Splashes must not get between a servo motor's encoder cover and the metal bracket on which it sits, at up to about 92 C (IP44). With the bracket's flat face as datum, the cover's rebate has its floor at 1.6 mm when the cover bears; the rebate is 40.4 mm square with two opposite corners of 9.2 mm radius and two of 3.2 mm, and its ledge ends inside at a 37.6 mm square with corners of 7.8 and 1.8 mm. Two screw heads, 5.5 mm across and 3 mm high, stand on the bracket in the sharper corners, each 16.3 mm from both centre lines, and 30,000 seals are needed a year.

The gap is fixed at 1.6 mm by the cover's own bearing on the bracket, so the seal's thickness alone sets the squeeze. I make it 2 mm thick, which gives 20 percent. Nitrile rubber suits a workshop, where the splashes may be oily.

The outline fills the rebate and its ledge, which makes a band 1.4 mm wide. The two screw heads would cut into it, so each sharper corner has a 5.9 mm round clearance. The band narrows to about 1 mm there but stays unbroken outside the heads, and that is what keeps the water out.

Webs this narrow are beyond our steel-rule dies, so the gasket is pressed in a shut mould. It is flat on both sides, with no lips or beads.

The part in CadQuery (millimetres):

```python
"""Cover gasket."""

import math
import cadquery as cq

SIZE = 40
PCD = 46
TIE_ANGLES = (135, 315)
FRAME_R = 3
REAR_R = 9
COVER_W = 42
COVER_WALL = 2.2
TIE_ROOM = 5.9
GASKET_W = 40.4
GASKET_T = 2


def polar(radius, angle):
    return radius * math.cos(math.radians(angle)), radius * math.sin(math.radians(angle))


TIE_SCREWS = [polar(PCD / 2, a) for a in TIE_ANGLES]


def body_block(width, height):
    """A block with the rear bracket's outline, or one parallel to it: full corners at the two tie screws, rounder ones at the other two."""
    grown = (width - SIZE) / 2
    return (
        cq.Workplane("XY")
        .box(width, width, height, centered=(True, True, False))
        .edges(">(1,1,0) or <(1,1,0)")
        .fillet(REAR_R + grown)
        .edges(">(1,-1,0) or <(1,-1,0)")
        .fillet(FRAME_R + grown)
    )


gasket = body_block(GASKET_W, GASKET_T).cut(body_block(COVER_W - 2 * COVER_WALL, GASKET_T))
tie_room = cq.Workplane("XY").pushPoints(TIE_SCREWS).circle(TIE_ROOM / 2).extrude(GASKET_T)

result = gasket.cut(tie_room)
```
